Where a drone's leg meets its skid, a joint is wanted. Take the skid's axis as datum.

1. The skid is an aluminium tube, 18 mm outside, 0.8 mm thick and 550 mm long. It passes through the joint, which sits at its middle, and is bonded in.
2. The leg is an aluminium tube, 25 mm outside and 0.8 mm thick. It stands square to the skid and ends 12 mm from the skid's axis. It must come off for repair and must not turn.
3. The skid stands on a rubber cap at each end, 28 mm across, which bears from 254 mm off the skid's middle outward. The floor is thus 14 mm from the skid's axis, and the joint must not touch it.
4. A hard, level landing pushes the skid up with 222 N, at 20 degrees to the leg and square to the skid.
5. Use is outdoors, on grass, grit and wet ground.
6. 8,000 pieces a year.

Two crossing sleeves are awkward to machine but easy to mould, and PA6-GF30 stays tough when wet, though it softens somewhat. Three slides form the bores.

The skid's sleeve is 56 mm long with a bore of 18.1 mm, so adhesive has room. Its wall is 2.8 mm, and its underside lies 2.2 mm above the floor while the skid is unloaded. That is too little: in the hard landing each cap pushes up with 111 N, 226 mm beyond the sleeve's end, and with 71,700 MPa and 1,602 mm⁴ the skid bends by 111 × 226³ / (3 × 71,700 × 1,602) = 3.7 mm, so on 28 mm caps the joint strikes the floor, 1.5 mm short of room. The caps' designer is therefore asked for 36 mm across, bearing from the same 254 mm outward; the gap is then 6.2 mm, which leaves 2.5 mm for the rubber and the plastic sleeve to give. The drone then stands 4 mm higher, and this joint keeps its shape. Until the caps have grown, a hard landing still drives it onto the floor.

The leg enters 30 mm deep, down to a ledge 12 mm above the skid's axis. The tube's end stands on this ledge with 61 mm², so the 209 N along the leg press with only 3.4 MPa. Below the ledge a tapered well is cored out, which avoids a thick lump between the tubes.

The upper 22 mm are slit 1.5 mm wide. Two lugs hold an M3 screw, with a trap for its nut and a recess for its head. Friction alone might let the leg turn after a knock, so the wall also has a 3.3 mm hole for one blind rivet, which is drilled out for repair.

CAD program (build123d, mm):

```python
"""Skid tee."""

import math
from build123d import *

def sin(angle):
    return math.sin(math.radians(angle))


def cos(angle):
    return math.cos(math.radians(angle))


def tan(angle):
    return math.tan(math.radians(angle))


def polar(angle, along, across=0):
    return along * cos(angle) - across * sin(angle), along * sin(angle) + across * cos(angle)


DRAFT = 1.5
CORE_DRAFT = 0.55
CLEAR = {2.2: 2.6, 2.5: 2.9, 3: 3.4, 4: 4.5}
LUG_R, LUG_HALF, LUG_SEAT, LUG_GAP, SLIT = 4.6, 6, 3.6, 4.4, 1.5  # the clamp's lugs and slit
RIVET_HOLE = 3.3
LEG_D = 25
TEE_H, TEE_SEAT, TEE_HALF, TEE_CLAMP, TEE_RIVET = 42, 12, 28, 36, 24
SKID_D = 18
X, Y, Z = Vector(1, 0, 0), Vector(0, 1, 0), Vector(0, 0, 1)
CUT = Mode.SUBTRACT


def hole(at, along, d, depth, ream=False):
    return dict(at=tuple(at), along=tuple(along), d=d, depth=depth, ream=ream)


TEE_HOLES = [hole((-LEG_D / 2 - 2.5, 0, TEE_RIVET), X, RIVET_HOLE, 5)]


def side(y=0):
    """Sketch x and z; a pad of positive height grows toward -y."""
    return Plane.XZ.offset(-y)


def poly(points, r=0):
    with BuildSketch() as sketch:
        Polygon(*points, align=None)
        if r:
            fillet(sketch.vertices(), r)
    return sketch.sketch


def rect(x0, x1, y0, y1, r=0):
    return poly([(x0, y0), (x1, y0), (x1, y1), (x0, y1)], r)


def discs(d, places=((0, 0),)):
    with BuildSketch() as sketch:
        with Locations(*places):
            Circle(d / 2)
    return sketch.sketch


def hexagon(flats, x=0):
    return poly([(x + u, v) for u, v in (polar(a, flats / 2 / cos(30)) for a in range(30, 390, 60))])


def hull(*circles):
    """The taut outline round circles (x, y, r), given anticlockwise."""
    corners = []
    for (x0, y0, r0), (x1, y1, r1) in zip(circles, (*circles[1:], circles[0])):
        out = math.degrees(math.atan2(y1 - y0, x1 - x0) - math.acos((r0 - r1) / math.hypot(x1 - x0, y1 - y0)))
        corners.append((Vector(x0, y0) + Vector(polar(out, r0)), Vector(x1, y1) + Vector(polar(out, r1))))
    with BuildSketch() as sketch:
        with BuildLine():
            for (a, b), (c, _) in zip(corners, (*corners[1:], corners[0])):
                Line(a, b)
                TangentArc(b, c, tangent=b - a)
        make_face()
    return sketch.sketch


def pad(outlines, height, on=Plane.XY, draft=0, both=False, mode=Mode.ADD):
    """Extrudes outlines from a plane; they narrow by the draft."""
    faces = [f for o in (outlines if isinstance(outlines, list) else [outlines]) for f in o.faces()]
    up = [Solid.extrude(f, Z * abs(height)) for f in faces]
    if draft:
        up = [s.draft(s.faces() - s.faces().filter_by(Plane.XY), Plane.XY, draft) for s in up]
    down = [s.mirror(Plane.XY) for s in up] if both or height < 0 else []
    add([on.location * s for s in (up + down if both else down or up)], mode=mode)


def spun(profile, on=Plane.XY, mode=Mode.ADD):
    """Revolves a profile, a sketch or points (r, z), about the plane's normal."""
    section = Plane(on.origin, x_dir=on.x_dir, z_dir=-on.y_dir).location * (poly(profile) if isinstance(profile, list) else profile)
    revolve(section.faces(), Axis(on.origin, on.z_dir), mode=mode)


def socket(d, mouth, floor, on=Plane.XY):
    """A bore with a lead-in at its mouth."""
    lead = math.copysign(0.5, floor - mouth)
    spun([(0, mouth), (d / 2 + 0.5, mouth), (d / 2, mouth + lead), (d / 2, floor), (0, floor)], on, CUT)


def drill(holes):
    for h in holes:
        r, depth = h["d"] / 2, h["depth"]
        mouth = [(h["tap"] / 2, -0.3), (h["tap"] / 2, h["tap_depth"]), (r, h["tap_depth"])] if "tap" in h else [(r, -0.3)]
        spun([(0, -0.3), *mouth, (r, depth), (0, depth + r / tan(59))], Plane(h["at"], z_dir=h["along"]), CUT)


def lug_plane(origin, toward):
    """On a tube's axis, x toward the clamp screw, which lies along y."""
    return Plane(origin, x_dir=toward, z_dir=-Y)


def clamp_lugs(on, bore, reach):
    pad(hull((bore / 2 - 1, 0, LUG_R), (reach, 0, LUG_R)), LUG_HALF, on, DRAFT, both=True)


def clamp_seats(on, reach, counterbore=True):
    """The screw's hole, the seat of its head and the trap of its nut."""
    pad(discs(CLEAR[3], [(reach, 0)]), 2 * LUG_HALF, on, both=True, mode=CUT)
    pad(hexagon(5.7, reach), 10, on.offset(-LUG_SEAT - 10), CORE_DRAFT, mode=CUT)
    if counterbore:
        pad(discs(6.2, [(reach, 0)]), -10, on.offset(LUG_SEAT + 10), CORE_DRAFT, mode=CUT)


def tee_well():
    return [(0, 2), (7.5, 2), (LEG_D / 2 - 1.2, TEE_SEAT), (0, TEE_SEAT)]


def skid_tee_moulding():
    """The skid lies along x, the leg along z."""
    lugs, reach = lug_plane((0, 0, TEE_CLAMP), X), LEG_D / 2 + LUG_GAP
    r, sleeve, axis = LEG_D / 2 + 2.5, SKID_D / 2 + 2.8, Plane((0, 0, 0), x_dir=-Z, z_dir=X)
    with BuildPart() as part:
        spun([(0, -TEE_HALF), (sleeve - 0.8, -TEE_HALF), (sleeve, -17), (sleeve, 17), (sleeve - 0.8, TEE_HALF), (0, TEE_HALF)], axis)
        spun([(0, 0), (sleeve - 1, 0), (r, TEE_SEAT), (r, TEE_H), (0, TEE_H)])
        clamp_lugs(lugs, LEG_D, reach)
        socket(LEG_D, TEE_H, TEE_SEAT)
        spun(tee_well(), mode=CUT)
        for way in (-1, 1):
            socket(SKID_D + 0.1, way * TEE_HALF, 0, axis)
        pad(rect(0, 30, TEE_SEAT + 8, TEE_H), SLIT / 2, side(), both=True, mode=CUT)
        clamp_seats(lugs, reach)
    return part.part


with BuildPart() as part:
    add(skid_tee_moulding())
    drill(TEE_HOLES)

result = part.part
```
